We need the lower front hoop of a cage that closes round a tree stem; 300 a year, used outdoors. Datum: x to the right, y toward the stem, z up from the hoop's middle line.

The line passes through (0, −212) and through the feet of two uprights at (±241.5, −26.7), whose ends are hollowed to 20.5 mm. Wings hinge on M8 screws at (±255.2, 28). A stop plate lies under the right hinge end at z = 6 and on top of the left one at z = 10.

Closing springs end in hooks of 3.5 mm wire, which pull with up to 230 N each. They must find a hold on the outside at −60, −50, −39, −27, −13, 9, 27, 38, 51 and 62°, measured about (0, 38) from the front toward the right. The other frame members are welded on.

Three points on the middle line give one arc of 250 mm radius about (0, 38), so a single bend of 152° does it. The uprights' hollows call for 20 mm outside; I take tube with a 2 mm wall in S235, which bends, flattens and welds without trouble.

The hinges need no separate lugs. Each end is pressed flat to its two walls, 4 mm thick and about 30 mm wide, flush with the tube's top. That puts its faces at z = 6 and 10, where the stop plates lie. The flat is 36 mm long, after 24 mm of transition, with an 8.2 mm hole 14 mm from the end.

The ten hook holes are 6 mm, so the bent wire can be threaded in, and go through the outer wall only. A hook bears on it with 230 / (3.5 x 2) = 33 MPa, far below the 235 MPa yield. All holes are drilled in a jig after bending, since bending would pull them oval.

The part in CadQuery (millimetres):

```python
"""Lower hoop."""

import math
import cadquery as cq


def sin(a):
    return math.sin(math.radians(a))


def cos(a):
    return math.cos(math.radians(a))


def polar(r, angle, about=(0, 0)):
    return about[0] + r * cos(angle), about[1] + r * sin(angle)


TUBE, WALL = 20, 2
HOOP_R, HOOP_Y, HOOP_HALF = 250, 38, 76  # radius, centre, half of the angle
FLAT, FLAT_END, HINGE_REACH = 36, 14, 52  # pressed ends: length, hole from the end, hole from the arc
FLAT_LIFT = TUBE / 2 - WALL
HOOP_STRAIGHT = HINGE_REACH + FLAT_END - FLAT - 1.2 * TUBE


def on_hoop(angle, r=HOOP_R):
    """A point of the hoop, by its angle from the front toward the right."""
    return polar(r, angle - 90, (0, HOOP_Y))


HINGE = polar(HINGE_REACH, HOOP_HALF, on_hoop(HOOP_HALF))
HOOP_START = polar(HOOP_STRAIGHT, 180 - HOOP_HALF, on_hoop(-HOOP_HALF))


def hook_holes(*angles):
    """The closing springs are hooked in whichever suits the stem."""
    tools = cq.Workplane("XY")
    for a in angles:
        spot = cq.Plane((*on_hoop(a, HOOP_R + TUBE / 2), 0), (0, 0, 1), (*polar(-1, a - 90), 0))
        tools = tools.add(cq.Workplane(spot).circle(6 / 2).extrude(4))
    return tools.vals()


def pressed_end(d, wall, flat, lift):
    """A tube's end pressed flat: round at z = 0, flat from z = 1.2 d on, and lifted along Y."""
    thick, wide = 2 * wall, math.pi * (d - wall) / 2 + wall

    def section(z, y, w, t):
        """A circle or an oblong, each in four edges."""
        plane = cq.Workplane("XY", origin=(0, y, z))
        if w == t:
            outline = plane.moveTo(*polar(w / 2, -45))
            for a in (0, 90, 180, 270):
                outline = outline.threePointArc(polar(w / 2, a), polar(w / 2, a + 45))
            return outline.close().val()
        x = (w - t) / 2
        return (
            plane.moveTo(x, -t / 2)
            .threePointArc((w / 2, 0), (x, t / 2))
            .lineTo(-x, t / 2)
            .threePointArc((-w / 2, 0), (-x, -t / 2))
            .close()
            .val()
        )

    end = cq.Solid.makeLoft(
        [section(0, 0, d, d), section(1.2 * d, lift, wide, thick), section(1.2 * d + flat, lift, wide, thick)], True
    )
    bore = cq.Solid.makeLoft(
        [section(0, 0, d - 2 * wall, d - 2 * wall), section(1.2 * d, lift, wide - thick, 0.2)], True
    )
    return cq.Workplane(obj=end).cut(cq.Workplane(obj=bore))


path = (
    cq.Workplane("XY")
    .moveTo(*HOOP_START)
    .lineTo(*on_hoop(-HOOP_HALF))
    .threePointArc(on_hoop(0), on_hoop(HOOP_HALF))
    .lineTo(-HOOP_START[0], HOOP_START[1])
    .wire()
)
start = cq.Plane((*HOOP_START, 0), (*polar(1, 90 - HOOP_HALF), 0), (*polar(1, -HOOP_HALF), 0))
tube = cq.Workplane(start).circle(TUBE / 2).circle(TUBE / 2 - WALL).sweep(path)

end = pressed_end(TUBE, WALL, FLAT, FLAT_LIFT).val()
for x, way in ((HOOP_START[0], 180 - HOOP_HALF), (-HOOP_START[0], HOOP_HALF)):
    place = cq.Plane((x, HOOP_START[1], 0), (*polar(1, way + 90), 0), (*polar(1, way), 0))
    tube = tube.union(cq.Workplane(obj=end.moved(cq.Location(place))))

hinge_holes = (
    cq.Workplane("XY", origin=(0, 0, TUBE / 2))
    .pushPoints([HINGE, (-HINGE[0], HINGE[1])])
    .circle(8.2 / 2)
    .extrude(-2 * WALL)
)
tube = tube.cut(hinge_holes)
for hole in hook_holes(-60, -50, -39, -27, -13, 9, 27, 38, 51, 62):
    tube = tube.cut(cq.Workplane(obj=hole))

result = tube
```
